- Spacer that keeps a 10 mm air duct open between the layers of a transformer coil. Twenty go into each of three coils: 90,000 a year.
- The windings are 340 mm high. End blocks must seat on the windings themselves.
- On flat faces, sticks stand up to 64 mm apart. Others sit at the coil's corners, between a winding of 28 mm outside radius and an insulating tube of 38 mm inside radius, and take the winding tension.
- Worst load: a terminal fault with a first peak of 10 kA in 30 turns, with a field 330 mm high. It presses the inner winding inward at 0.52 MPa; two sticks share a face 98 mm wide.
- Windings run at up to 190 °C; air must rise freely past the sticks.
- Paper insulation touches them. Varnish dip and bake.

At 90,000 a year the stick should be a constant profile that only needs sawing to length. Pultruded glass-polyester gives that. A class 220 grade stands the 190 °C of the windings, and it insulates.

The section is a dogbone, 10 mm high to set the duct. Its heads are 8 mm wide so that it stands steadily, and the waist is 5 mm to leave more room for air.

In a fault each stick carries 0.52 x 49 = 25 N per millimetre of length. That is 5 MPa in the waist and 8.5 MPa on the 3 mm land, little for this material.

Each head falls away by 0.25 mm from land to edge. At a corner the tube curves toward the stick's edges by 4² / (2 x 38) = 0.21 mm, so the edges don't cut into the insulation.

The length is 340 mm, flush with the windings. A longer stick would hold the end blocks off them.

The model, in CadQuery:

```python
"""Duct stick."""

import cadquery as cq

BOTH = (1, -1)
WINDING_H = 340
DUCT = 10
STICK_W = 8
STICK_WAIST = 5
STICK_END = 2
STICK_LAND, STICK_CROWN = 3, 0.25
DOGBONE = [(s * x, s * y) for s in BOTH for x, y in (
    (STICK_LAND / 2, -DUCT / 2), (STICK_W / 2, STICK_CROWN - DUCT / 2), (STICK_W / 2, STICK_END - DUCT / 2), (STICK_WAIST / 2, -STICK_END),
    (STICK_WAIST / 2, STICK_END), (STICK_W / 2, DUCT / 2 - STICK_END), (STICK_W / 2, DUCT / 2 - STICK_CROWN), (STICK_LAND / 2, DUCT / 2))]

stick = cq.Workplane("XY").polyline(DOGBONE).close().extrude(WINDING_H / 2, both=True)

result = stick
```
